- Joins two folding blades to the motor of a drone's rotor.
- Datum: rotor axis and the motor's top face, z = 0.
- Motor: four M4 threads on a 32 mm circle, and a centring boss 11.96 mm across and 1.5 mm high.
- Blade pivots: 44 mm to each side. An M5 bolt clamps a steel bush, 8 mm outside and 15 mm long, under a top bar whose underside is at z = 26.3.
- The blade, washers and springs take z = 14 to 26.3 at each pivot.
- A central post, 14.3 mm long, props the bar, with an M4 screw through it.
- Load per blade: 1.9 kN outward and 65 N of lift. Torque: 4.8 N·m.
- Spins at up to 4,000 rpm in rain and spray.
- 1,200 pieces a year.

A spinning part that holds 1.9 kN at each end should be solid metal, so it is milled from 6061-T6 flat bar in two set-ups.

The plate is 6 mm thick, with a 36 mm square hub round the four motor screws and arms 18 mm wide. Only the pivots and the centre need height. At the pivots it rises to 14 mm, and each seat runs 11 mm toward the hub to stiffen the arm.

Each seat has an 8.1 mm pocket, 2.7 mm deep, for the bush, with an M5 thread below it. The bolt clamps bar, bush and holder metal to metal, so the blade's friction doesn't depend on how hard the bolt is tightened. About 11 mm of thread remains under the pocket.

The central boss is 12 mm high and tapped M4 for the post's screw. Underneath, a 12 mm recess, 2 mm deep, centres the holder on the motor. The chamfer at its mouth helps it on.

CAD program (build123d, mm):

```python
"""Blade holder."""

from functools import cache
from math import cos, radians, sin
from build123d import *

CLEAR = {3: 3.4, 4: 4.5, 5: 5.5}
LEAD_IN = 0.5  # chamfer at the mouth of a seat
BELL_PCD = 32
BLADE_R, HOLDER_HUB, HOLDER_W, HOLDER_T, SEAT_H, BOSS_D, BOSS_H = 44, 36, 18, 6, 14, 12, 12
SEAT_WEB = 11  # each seat runs on toward the hub and stiffens its arm
HUB_CORNER, WAIST_R, HUB_SCALLOP = 4.8, 4.1, (12, 2.5)  # the lobes round the four screws; radius and depth between them
PILOT_D, PILOT_H = 12, 2
BUSH_SEAT = (8.1, 2.7)
UP, DOWN = (Align.CENTER, Align.CENTER, Align.MIN), (Align.CENTER, Align.CENTER, Align.MAX)


def polar(r, angle):
    return r * cos(radians(angle)), r * sin(radians(angle))


BELL_HOLES = [polar(BELL_PCD / 2, a) for a in range(45, 360, 90)]


def turned(profile, axis=Axis.Z):
    """A solid of revolution from (radius, height) corners."""
    with BuildPart() as body:
        with BuildSketch(Plane.XZ):
            Polygon(*(profile if axis == Axis.Z else [(h, r) for r, h in profile]), align=None)
        revolve(axis=axis)
    return body.part


def lead_in(d):
    """The chamfer of a bore that goes down from z = 0."""
    return turned([(0, 0), (d / 2 + LEAD_IN, 0), (d / 2 - LEAD_IN, -2 * LEAD_IN), (0, -2 * LEAD_IN)])


def holder_outline():
    radius, deep = HUB_SCALLOP
    with BuildSketch() as outline:
        RectangleRounded(HOLDER_HUB, HOLDER_HUB, HUB_CORNER)
        SlotCenterToCenter(2 * BLADE_R, HOLDER_W)
        with GridLocations(0, HOLDER_HUB + 2 * (radius - deep), 1, 2):
            Circle(radius, mode=Mode.SUBTRACT)
        fillet([v for v in outline.vertices() if abs(abs(v.X) - HOLDER_HUB / 2) < 0.01 and abs(abs(v.Y) - HOLDER_W / 2) < 0.01], WAIST_R)
    return outline.sketch


@cache
def make_holder():
    with BuildPart() as holder:
        extrude(holder_outline(), amount=HOLDER_T)
        Cylinder(BOSS_D / 2, BOSS_H, align=UP)
        with BuildSketch(), GridLocations(2 * BLADE_R - SEAT_WEB, 0, 2, 1):
            SlotCenterToCenter(SEAT_WEB, HOLDER_W)
        extrude(amount=SEAT_H)
        with Locations((-BLADE_R, 0), (BLADE_R, 0)):
            Cylinder(5 / 2, SEAT_H, align=UP, mode=Mode.SUBTRACT)
        with Locations((-BLADE_R, 0, SEAT_H), (BLADE_R, 0, SEAT_H)):
            Cylinder(BUSH_SEAT[0] / 2, BUSH_SEAT[1], align=DOWN, mode=Mode.SUBTRACT)
        with Locations(*BELL_HOLES):
            Cylinder(CLEAR[4] / 2, HOLDER_T, align=UP, mode=Mode.SUBTRACT)
        Cylinder(4 / 2, BOSS_H, align=UP, mode=Mode.SUBTRACT)
        Cylinder(PILOT_D / 2, PILOT_H, align=UP, mode=Mode.SUBTRACT)
        add(lead_in(PILOT_D), rotation=(180, 0, 0), mode=Mode.SUBTRACT)
    return holder.part


result = make_holder()
```
